- Hollow rotor shaft of a robot joint: 3,000 rpm, about 2 N m at the drive's limit. 6,000 a year.
- Positions run from its nose to the rear, in mm.
- 0: wave generator, 34 bore, 4.5 deep, with four M3 screws on a 26.4 circle reaching 5 in.
- 27–31: lip seal for a 35 shaft.
- 32–39: bearing 35 × 47 × 7, fitted over the nose, with a 0.6 mm snap ring ahead of it.
- 41–57: motor rotor, 32 bore, fitted from the rear.
- 60.7–67.7: bearing 25 × 37 × 7, pushed toward the nose with 135 N.
- 79.5–86.5: brake disc, 25 bore with flats 23.06 apart. It must slide, and brakes 2.5 N m.
- From 87: encoder hub, 24 bore, held by two set screws. The next bearing starts at 91.2.
- Through the middle runs an 18 mm tube that must not touch.

The neighbours ask for a stepped tube, and bearing seats and a seal track ask for steel. I turn it from C45, then add two flats and four threads. The seal's lip runs at 5.5 m/s, so turning alone won't do: its track is induction-hardened to at least 55 HRC, then plunge-ground, as a spiral left by the turning tool would pump grease past the lip. The bearing seats are ground as well.

The diameters step down both ways from a 37 mm collar, 2 mm wide, between front bearing and rotor. So the bearing goes on over the nose, and the rotor from the rear. Both bearing seats are 0.01 mm over size for a light press. The seal's land is 34.94 mm, so that the front bearing passes it without scraping. A groove 0.4 mm deep takes the snap ring.

The rotor's seat is 0.05 mm under its bore, for adhesive. A shoulder at 60.7 takes the 135 N preload.

The bore is 19 mm, 0.5 mm clear of the tube all round. Flats 23 mm across run to the rear end, for the brake disc and then the set screws. They leave 2 mm of wall, the thinnest place, ample for 2.5 N m. The shaft ends at 90.7.

CAD program (FreeCAD, mm):

```python
"""Large motor shaft. Its nose, from which the brief counts, lies at Z = 12; Z runs to the rear."""

import math
import FreeCAD as App
import Part
from FreeCAD import Vector

LEAD = 0.4
SLIP = 0.01
PRESS = 0.005
PUSH = 0.003  # over size on the radius: H6 seat of a bearing whose inner ring is pressed
BOND = 0.025  # off the radius of what is bonded
PITCH = {2: 0.4, 2.5: 0.45, 3: 0.5, 4: 0.7, 5: 0.8, 6: 1}
SEAL_WIDTH = 4
MAGNET = 1.5
SENSOR_GAP = 1.3  # board to magnet ring: 0.9 of chip and 0.4 of air
WASHER = 1
CARRIER_PLATE = 4.5
CLIP = 1.1
SHAFT_CLIP, SHAFT_CLIP_GROOVE, CLIP_PLAY = 0.7, 0.4, 0.1  # groove of the snap ring on the shaft: width, depth; and how much thinner the ring is than its groove is wide
SEAL_RELIEF = 0.03  # off the radius of the seal's land, so that the front bearing passes over it
CAM_ANGLES = (0, 90, 180, 270)

# Sizes of the large joint. Z runs from the face that the output is screwed to toward the cap.
# Bearings are (bore, outside, width).
coupling_grip = 5
spline_width, cross_width, brim = 10, 21, 3  # size 25 gear
cam_z, cam_d, cam_length, cam_r, cam_grip = 7, 3, 10, 13.2, 5
front_bearing, rear_bearing, tube_bearing = (35, 47, 7), (25, 37, 7), (20, 27, 4)
rotor_bore, stack, end_turn = 32, 16, 5.5
brake_height, brake_grip, flats = 18, 11, 23
tube_r = 9
long_post = 30

spline_z = coupling_grip
cross_z = spline_z + spline_width
brim_z = cross_z + cross_width
web_z = brim_z + brim
front_clip_z = web_z + SEAL_WIDTH
front_z = front_clip_z + CLIP - CLIP_PLAY
shaft_clip_z = front_z - SHAFT_CLIP + CLIP_PLAY
collar_z = front_z + front_bearing[2]
stack_z = collar_z + 2
coil_top = stack_z + stack + end_turn
carrier_z = coil_top + 2.5
brake_z = carrier_z + CARRIER_PLATE
washer_z = brake_z - 0.8 - WASHER
rear_z = washer_z - rear_bearing[2]
encoder_z = brake_z + long_post
magnet_z = encoder_z - SENSOR_GAP - MAGNET
tube_bearing_z = magnet_z - 1.5 - tube_bearing[2]
shaft_top = tube_bearing_z - 0.5
motor_hub_z = brake_z + brake_height - 0.5
flats_z = brake_z + brake_grip - 1.5
front_seat_r, hub_seat_r = front_bearing[1] / 2 + PUSH, rear_bearing[0] / 2 - 0.5
nose_r = front_bearing[0] / 2 - 0.5
shaft_z = cam_z + cam_grip


def corners(points):
    """An outline of (r, z) or (r, z, chamfer) as plain points."""
    plain = []
    for k, (r, z, *edge) in enumerate(points):
        for other in (points[k - 1], points[(k + 1) % len(points)]) if edge else ():
            part = edge[0] / math.dist((r, z), other[:2])
            plain.append((r + (other[0] - r) * part, z + (other[1] - z) * part))
        if not edge:
            plain.append((r, z))
    return plain


def round_piece(*points):
    """A round piece about Z, from the outline of its half section."""
    outline = [Vector(0, r, z) for r, z in corners(points)]
    face = Part.Face(Part.makePolygon(outline + outline[:1]))
    return face.revolve(Vector(0, 0, 0), Vector(0, 0, 1), 360)


def blind_hole(d, depth, core, drilled):
    """A tapped or reamed hole below Z = 0, with its core hole and the drill's point."""
    return round_piece((0, 0), (d / 2, 0), (d / 2, -depth), (core / 2, -depth), (core / 2, -drilled), (0, -drilled - 0.18 * core))


# From the wave generator's nose to the collar, and from the collar to the encoder's end.
front_r, rear_r, rotor_r, rotor_top = front_bearing[0] / 2 + PRESS, rear_bearing[0] / 2 + PRESS, rotor_bore / 2 - BOND, stack_z + stack
land_r, slide_r = front_bearing[0] / 2 - SEAL_RELIEF, rear_bearing[0] / 2 - SLIP
front = [(nose_r - SLIP, shaft_z, 0.3), (nose_r - SLIP, web_z - 3), (land_r, web_z - 1.5), (land_r, shaft_clip_z),
         (front_r, front_z), (front_r, collar_z), (front_r + 1, collar_z)]
rear = [(front_r + 1, stack_z), (rotor_r, stack_z), (rotor_r, rotor_top, LEAD), (rear_r + 1.3, rotor_top), (rear_r + 1.3, rear_z), (rear_r, rear_z),
        (rear_r, washer_z), (slide_r, washer_z + 0.3), (slide_r, motor_hub_z), (hub_seat_r - SLIP, motor_hub_z), (hub_seat_r - SLIP, shaft_top, 0.3)]
shaft = round_piece(*front, *rear, (tube_r + 0.5, shaft_top), (tube_r + 0.5, shaft_z))

# Groove of the snap ring
groove_r, groove_top = front_bearing[0] / 2 - SHAFT_CLIP_GROOVE, shaft_clip_z + SHAFT_CLIP
shaft = shaft.cut(round_piece((groove_r, shaft_clip_z), (front_seat_r, shaft_clip_z), (front_seat_r, groove_top), (groove_r, groove_top)))

# Flats
for y in (-flats / 2 - 4, flats / 2):
    shaft = shaft.cut(Part.makeBox(rear_bearing[0], 4, brake_height, Vector(-rear_bearing[0] / 2, y, flats_z)))

# Tapped holes in the nose
tap_depth = cam_length - cam_grip + 1.6 * PITCH[cam_d]
drill_depth = tap_depth + 1.6 * PITCH[cam_d]
hole = blind_hole(cam_d, tap_depth, cam_d - PITCH[cam_d], drill_depth)
hole.rotate(Vector(0, 0, 0), Vector(1, 0, 0), 180)
for angle in CAM_ANGLES:
    a = math.radians(angle)
    shaft = shaft.cut(hole.translated(Vector(cam_r * math.cos(a), cam_r * math.sin(a), shaft_z)))

result = shaft
Part.show(result)
```
